Design the main housing of a toy-sized gearmotor, 40,000 a year. Datum: wheel axis at mid-width; x to the nose, z to the lid, which meets the housing at z 7.

- Wheel shaft: 5.4 mm; its thrust face is at z −7.3. The lid's bearing for it runs from z 7.4 to 9.4. The wheel's 20 N acts at z −28.
- Gear pins, 1.5 × 15.8 mm: (−17.5, 0), (−9.96, 3.36), (−9.97, −4.14). Gear undersides: z −4, −1.3, 0.5; radii 6.75, 6.35, 5.4. The first gear tips unless supported near its teeth.
- Output gear: radius 8.5, z 3.7 to 7.3.
- Motor: 20 mm round, flats 15 apart across z; front face at x −28.2, with a 6 × 1.6 boss. A 1 mm elastic strap with 5 × 5.2 eyes pulls it in from x −32 with 9 N a side.
- M3 cross screws: x −21.5, y ±8.75.
- Lid screws, 1.7 mm: (−24.2, ±5.4), (7.9, ±8.1).

Outer face at z −9.4; height up to 23. The gears run in silicone grease.

Gear seats, motor socket and strap hooks belong in one piece, so their positions can't drift apart. ABS, injection moulded, gives that with walls of about 1.2 mm and a 1.4 mm floor.

The pins press into seats 1.48 mm across and 3 mm deep, with a drafted lead-in above. Pedestals set each gear's height, and an 8 mm ring supports the first gear nearer its teeth. The wheel shaft runs in a 5.52 mm bore, 2 mm long. The wheel loads it with 20 × 36.4 / 16.8 = 43 N, or 4 MPa.

The motor slides 10.5 mm into a flat-sided neck. A hook on each flat has a 1 mm lip that keeps the strap from lifting off.

Screw posts are cored from outside and the back corners have pockets, so these thick spots don't sink. The wall between motor and gears is still 2.4 mm thick, twice the others, and can sink where the motor seats. Before the mould is cut, it needs pockets 1.2 mm deep from the motor's side, with 0.8 mm ribs left between them and round the boss's hole to seat the motor. The pockets must end at z 5.8, as above z 7 this wall is only 1.2 mm thick. Walls and posts meet the floor in a radius of 0.6 mm. At the cross screws the outer wall is under 1 mm, a weak spot that comes with their wide pitch. The nose also carries a small tab with a 2 mm hole.

CAD program (FreeCAD, mm):

```python
"""Gear case."""

import math

import FreeCAD as App
import Part
from FreeCAD import Vector

DRAFT = 0.6  # degrees, on moulded walls
LEAN = math.tan(math.radians(DRAFT))
SLIP_FIT = 0.1  # the motor in its pocket and pilot
JOURNAL_FIT = 0.12
PIN_GRIP = 0.02  # the gear pins are tight at the foot of their sockets in the case
END_PLAY, LEAD_IN = 0.1, 0.3  # the play is at each end of a gear
CASE_NOSE, CASE_BACK = 11, -27
CASE_H, CASE_W = 22.5, 18.8
CASE_R, CASE_BACK_R, CASE_EDGE_R = 4, 0.8, 0.4
CASE_WALL = 1.2
CASE_FLOOR = 1.4
SEAM_Z = 7
CASE_ROOT_R, CASE_CORNER_R, PEDESTAL_ROOT_R = CASE_WALL / 2, 0.8, 0.4  # inside: at the floors, between walls and posts, at the pedestals
POCKET_X, POCKET_Y, POCKET, POCKET_R = -24.95, 8.75, (1.4, 2.3), 0.65  # cores out each back corner
NECK_END, NECK_D, NECK_W = -38.7, 22.3, 17.5
LUG_X, LUG_L, LUG_W = -32, 2.5, 4.5
LUG_H, LUG_LAND = 2, 0.6
HOOK_L, HOOK_THROAT = 1, 1.15  # the lug's lip, which reaches over the end of the strap
TAB_L, TAB_W, TAB_T, TAB_R, TAB_HOLE_D = 5, 5, 2.6, 1, 2
MOUNT_X, MOUNT_PITCH = -21.5, 17.5  # the TT pitch, which leaves a thin outer wall
MOUNT_HOLE_D = 3.1
MOUNT_BOSS_D = 5.2
LID_SCREW_PAIRS = ((-24.2, 5.4), (7.9, 8.1))  # x, y to each side; the front pair takes the wheel's thrust
LID_SCREW_D = 1.7
LID_SCREW_L = 6
LID_PILOT_D = 1.25
LID_BOSS_D = 4
POST_CORE_D, POST_CORE_L = 1.7, 9.2
PIN_D, PIN_L = 1.5, 15.8  # a needle roller to DIN 5402-3, length h13: never longer than this
PIN_Z = -7.2
PIN_SEAT = 3
PIN_BOSS_D = 3.6
THRUST_RING_D, THRUST_RING_T = 8, 1  # the crown gear's back runs on it, so that its teeth can't tip away
SHAFT_D = 5.4
BUSH_D = 8.2
GEAR_ROOM, CROWN_ROOM = 0.3, 0.2
STAGES = ((8, 24), (9, 24), (10, 20), (9, 27))  # teeth of pinion and wheel
MODULES = (0.5, 0.5, 0.5, 0.6)  # the last stage is coarser, for a wheel that is held fast
CENTRES = [module * sum(teeth) / 2 for module, teeth in zip(MODULES, STAGES)]
CROWN_X, SECOND_ANGLE = -17.5, 24  # the crown gear's pin, and the direction from it to the second
CROWN_Z = (-4, -2.8, 0.5)  # underside, wheel's top, pinion's top
SECOND_Z = (-1.3, 0.2, 3.4)
THIRD_Z = (0.5, 3.4, 7.3)
OUTPUT_Z = (3.7, 7.3)
CROWN_R, CROWN_PLAY = 6.75, 0.04  # the disc, and the gap under it, which the tooth force closes
MOTOR_X = -28.2
MOTOR_D = 20
MOTOR_FLATS = 15
FRONT_BOSS_D = 6
SIDE_Z = CASE_W / 2
INNER_Z = SIDE_Z - CASE_FLOOR
BUSH_Z = OUTPUT_Z[1] + END_PLAY


def polar(r, degrees):
    return Vector(r * math.cos(math.radians(degrees)), r * math.sin(math.radians(degrees)), 0)


def bearing(a, b):
    """Direction from a to b in degrees."""
    return math.degrees(math.atan2(b.y - a.y, b.x - a.x))


def third_pin():
    """The third gear stands at its centre distances from the second gear and from the output."""
    span = SECOND_AT.Length
    spread = math.acos((span**2 + CENTRES[3] ** 2 - CENTRES[2] ** 2) / (2 * span * CENTRES[3]))
    return polar(CENTRES[3], bearing(OUTPUT_AT, SECOND_AT) + math.degrees(spread))


OUTPUT_AT, CROWN_AT = Vector(0, 0, 0), Vector(CROWN_X, 0, 0)
SECOND_AT = CROWN_AT + polar(CENTRES[1], SECOND_ANGLE)
THIRD_AT = third_pin()
PINS = (  # place, top of the pedestal in the case, underside of the boss in the lid
    (CROWN_AT, CROWN_Z[0] - CROWN_PLAY, CROWN_Z[2] + 2 * END_PLAY - CROWN_PLAY),
    (SECOND_AT, SECOND_Z[0] - END_PLAY, SECOND_Z[2] + END_PLAY),
    (THIRD_AT, THIRD_Z[0] - END_PLAY, THIRD_Z[2] + END_PLAY),
)
MOUNTS = [Vector(MOUNT_X, side * MOUNT_PITCH / 2, 0) for side in (1, -1)]
LID_SCREWS = [Vector(x, side * y, 0) for x, y in LID_SCREW_PAIRS for side in (1, -1)]
DOWN = Vector(0, 0, -1)


def arc(centre, start, end):
    """Start, middle and end of an arc of less than half a turn."""
    middle = (start - centre) + (end - centre)
    return start, centre + middle * ((start - centre).Length / middle.Length), end


def outline(arcs):
    """A closed wire through the arcs, with straight lines across the gaps between them."""
    edges = []
    for points, following in zip(arcs, arcs[1:] + arcs[:1]):
        edges.append(Part.Arc(*points).toShape())
        if points[2].distanceToPoint(following[0]) > 1e-6:
            edges.append(Part.LineSegment(points[2], following[0]).toShape())
    return Part.Wire(edges)


def rounded(centre, length, width, front_r, back_r):
    """A rectangle with round corners."""
    arcs = []
    for angle, x, y, r in ((0, 1, 1, front_r), (90, -1, 1, back_r), (180, -1, -1, back_r), (270, 1, -1, front_r)):
        at = centre + Vector(x * (length / 2 - r), y * (width / 2 - r), 0)
        arcs.append(arc(at, at + polar(r, angle), at + polar(r, angle + 90)))
    return outline(arcs)


def two_flats(d, flats, x):
    """A circle across the x axis with two flats that run along y."""
    r, z = d / 2, flats / 2
    y = math.sqrt(r**2 - z**2)
    return outline([
        (Vector(x, y, -z), Vector(x, r, 0), Vector(x, y, z)),
        (Vector(x, -y, z), Vector(x, -r, 0), Vector(x, -y, -z)),
    ])


def post(at, d, z_top, z_foot, lean=LEAN):
    """A drafted round post or hole, d across at its end z_top."""
    length = abs(z_foot - z_top)
    return Part.makeCone(d / 2, d / 2 + length * lean, length, Vector(at.x, at.y, z_top), Vector(0, 0, z_foot - z_top))


def edges_at(shape, z):
    return [e for e in shape.Edges if abs(e.CenterOfMass.z - z) < 1e-3]


def case_outline(z):
    """The outside of the case, which is drafted both ways from the middle."""
    inset = abs(z) * LEAN
    centre = Vector((CASE_NOSE + CASE_BACK) / 2, 0, z)
    return rounded(centre, CASE_NOSE - CASE_BACK - 2 * inset, CASE_H - 2 * inset, CASE_R - inset, CASE_BACK_R - inset)


def case_floor(z):
    """The room for the gears at height z, between the walls and the screws' posts."""
    lean = (SEAM_Z + INNER_Z) * LEAN
    r = CASE_CORNER_R + (z + INNER_Z) * LEAN
    lift = Vector(0, 0, z)
    mount, back, front = MOUNTS[0] + lift, LID_SCREWS[0] + lift, LID_SCREWS[2] + lift

    # centres of the round corners, from the nose to the back
    inset = CASE_WALL + lean + CASE_CORNER_R
    x_front, x_back, y_side = CASE_NOSE - inset, CASE_BACK + inset, CASE_H / 2 - inset
    mount_r = MOUNT_BOSS_D / 2 + lean + CASE_CORNER_R
    lid_r = LID_BOSS_D / 2 + lean + CASE_CORNER_R
    span = mount.distanceToPoint(back)
    spread = math.acos((span**2 + mount_r**2 - lid_r**2) / (2 * span * mount_r))
    c1 = Vector(x_front, front.y - math.sqrt(lid_r**2 - (x_front - front.x) ** 2), z)
    c2 = Vector(front.x - math.sqrt(lid_r**2 - (y_side - front.y) ** 2), y_side, z)
    c3 = Vector(mount.x + math.sqrt(mount_r**2 - (y_side - mount.y) ** 2), y_side, z)
    c4 = mount + polar(mount_r, bearing(mount, back) + math.degrees(spread))
    c5 = Vector(x_back, back.y - math.sqrt(lid_r**2 - (x_back - back.x) ** 2), z)

    def touch(corner, boss):
        return corner + polar(r, bearing(corner, boss))

    half = [
        arc(c1, c1 + Vector(r, 0, 0), touch(c1, front)),
        arc(front, touch(c1, front), touch(c2, front)),
        arc(c2, touch(c2, front), c2 + Vector(0, r, 0)),
        arc(c3, c3 + Vector(0, r, 0), touch(c3, mount)),
        arc(mount, touch(c3, mount), touch(c4, mount)),
        arc(c4, touch(c4, mount), touch(c4, back)),
        arc(back, touch(c4, back), touch(c5, back)),
        arc(c5, touch(c5, back), c5 - Vector(r, 0, 0)),
    ]
    other_half = [tuple(Vector(p.x, -p.y, p.z) for p in reversed(points)) for points in reversed(half)]
    return outline(half + other_half)


def corner_pocket(side):
    """A pocket in a back corner, with a round root."""
    wires = []
    for z in (-INNER_Z, SEAM_Z):
        grow = (z + INNER_Z) * LEAN
        centre = Vector(POCKET_X, side * POCKET_Y, z)
        wires.append(rounded(centre, POCKET[0] + 2 * grow, POCKET[1] + 2 * grow, POCKET_R + grow, POCKET_R + grow))
    core = Part.makeLoft(wires, True, True)
    return core.makeFillet(CASE_ROOT_R, edges_at(core, -INNER_Z))


def case_room():
    """The room for the gears, round the pedestals that stand in it. Walls, posts and pedestals have round roots."""
    crown_seat = PINS[0][1]
    ring = post(CROWN_AT, THRUST_RING_D, crown_seat, -SIDE_Z)
    ring = ring.cut(post(CROWN_AT, THRUST_RING_D - 2 * THRUST_RING_T, crown_seat, -SIDE_Z, -LEAN))
    pedestals = [ring, post(OUTPUT_AT, BUSH_D, -BUSH_Z, -SIDE_Z)]
    pedestals += [post(at, PIN_BOSS_D, seat, -SIDE_Z) for at, seat, _ in PINS]

    room = Part.makeLoft([case_floor(-INNER_Z), case_floor(SEAM_Z)], True, True)
    room = room.makeFillet(CASE_ROOT_R, edges_at(room, -INNER_Z))
    room = room.cut(pedestals).removeSplitter()
    feet = [e for e in edges_at(room, -INNER_Z) if len(e.Vertexes) == 1]  # full circles
    room = room.makeFillet(PEDESTAL_ROOT_R, feet)

    # the crown gear goes in past the posts
    z = CROWN_Z[0] - GEAR_ROOM
    crown = post(CROWN_AT, 2 * (CROWN_R + CROWN_ROOM), z, SEAM_Z)
    crown = crown.cut(post(CROWN_AT, THRUST_RING_D + 2 * THRUST_RING_T, z, SEAM_Z, -LEAN))

    # the second gear runs past half of the third's pedestal
    z = SECOND_Z[0] - GEAR_ROOM
    second = Part.makeCylinder(CENTRES[2], SEAM_Z - z, SECOND_AT + Vector(0, 0, z))
    second = second.common(Part.makeCylinder(PIN_BOSS_D, SEAM_Z - z, THIRD_AT + Vector(0, 0, z)))

    return room.fuse([crown, second, corner_pocket(1), corner_pocket(-1)]).removeSplitter()


upper = Part.makeLoft([case_outline(0), case_outline(SEAM_Z)], True, True)
lower = Part.makeLoft([case_outline(0), case_outline(-SIDE_Z)], True, True)
case = upper.fuse(lower).removeSplitter()
case = case.makeFillet(CASE_EDGE_R, edges_at(case, -SIDE_Z))

# below the seam the neck runs into the drafted back wall
neck = Part.Face(two_flats(NECK_D, NECK_W, NECK_END)).extrude(Vector(CASE_BACK + CASE_WALL / 2 - NECK_END, 0, 0))
neck = neck.cut(Part.makeBox(CASE_WALL, NECK_D, CASE_W, Vector(CASE_BACK, -NECK_D / 2, SEAM_Z)))

# hooks for the strap, ramped toward the motor
flat, lip = NECK_W / 2, LUG_X + HOOK_L
profile = (
    (LUG_X - LUG_L, flat),
    (LUG_X, flat),
    (LUG_X, flat + HOOK_THROAT),
    (lip, flat + HOOK_THROAT),
    (lip, flat + LUG_H),
    (LUG_X - LUG_LAND, flat + LUG_H),
)
hooks = []
for side in (1, -1):
    points = [Vector(x, -LUG_W / 2, side * z) for x, z in profile]
    hooks.append(Part.Face(Part.makePolygon(points + points[:1])).extrude(Vector(0, LUG_W, 0)))

# nose tab
tab = Part.makeBox(TAB_L + CASE_WALL / 2, TAB_W, TAB_T, Vector(CASE_NOSE - CASE_WALL / 2, -TAB_W / 2, -TAB_T / 2))
tab = tab.makeFillet(TAB_R, [e for e in edges_at(tab, 0) if e.CenterOfMass.x > CASE_NOSE])
tab = tab.cut(Part.makeCylinder(TAB_HOLE_D / 2, TAB_T, Vector(CASE_NOSE + TAB_L / 2, 0, -TAB_T / 2)))

case = case.fuse([neck, tab] + hooks).removeSplitter()
case = case.cut(case_room())

# pocket and pilot for a 130 motor
pocket_d, pocket_flats = MOTOR_D + SLIP_FIT, MOTOR_FLATS + SLIP_FIT
grow = (MOTOR_X - NECK_END) * LEAN
pocket = Part.makeLoft(
    [two_flats(pocket_d, pocket_flats, MOTOR_X), two_flats(pocket_d + 2 * grow, pocket_flats + 2 * grow, NECK_END)],
    True,
    True,
)
pocket = pocket.makeFillet(CASE_ROOT_R, [e for e in pocket.Edges if abs(e.CenterOfMass.x - MOTOR_X) < 1e-3])
case = case.cut(pocket)
pilot_l = CASE_BACK + CASE_WALL + GEAR_ROOM - MOTOR_X
case = case.cut(Part.makeCylinder((FRONT_BOSS_D + SLIP_FIT) / 2, pilot_l, Vector(MOTOR_X, 0, 0), Vector(1, 0, 0)))

# TT mounting holes for M3, drafted from the middle
case = case.cut([post(at, MOUNT_HOLE_D, 0, z) for at in MOUNTS for z in (CASE_W, -CASE_W)])

# sockets for the pins: a straight seat, and a drafted lead-in above it
socket_d, socket_z = PIN_D - PIN_GRIP, PIN_Z + PIN_SEAT
case = case.cut([Part.makeCylinder(socket_d / 2, PIN_SEAT, at + Vector(0, 0, PIN_Z)) for at, *_ in PINS])
case = case.cut([post(at, socket_d, socket_z, socket_z + PIN_L) for at, *_ in PINS])

# the posts are cored from outside
case = case.cut([post(at, POST_CORE_D, -SIDE_Z, POST_CORE_L - SIDE_Z, -LEAN) for at in LID_SCREWS])

# drafted pilots for the lid's screws
case = case.cut([post(at, LID_PILOT_D, SEAM_Z - LID_SCREW_L, SEAM_Z) for at in LID_SCREWS])
sink_r = LID_SCREW_D / 2
case = case.cut([Part.makeCone(sink_r, 0, sink_r, at + Vector(0, 0, SEAM_Z), DOWN) for at in LID_SCREWS])

bush_top = Vector(0, 0, -BUSH_Z)
sink_r = (SHAFT_D + JOURNAL_FIT + LEAD_IN) / 2
case = case.cut(Part.makeCylinder((SHAFT_D + JOURNAL_FIT) / 2, SIDE_Z, bush_top, DOWN))
case = case.cut(Part.makeCone(sink_r, 0, sink_r, bush_top, DOWN))

result = case.removeSplitter()
Part.show(result)
```
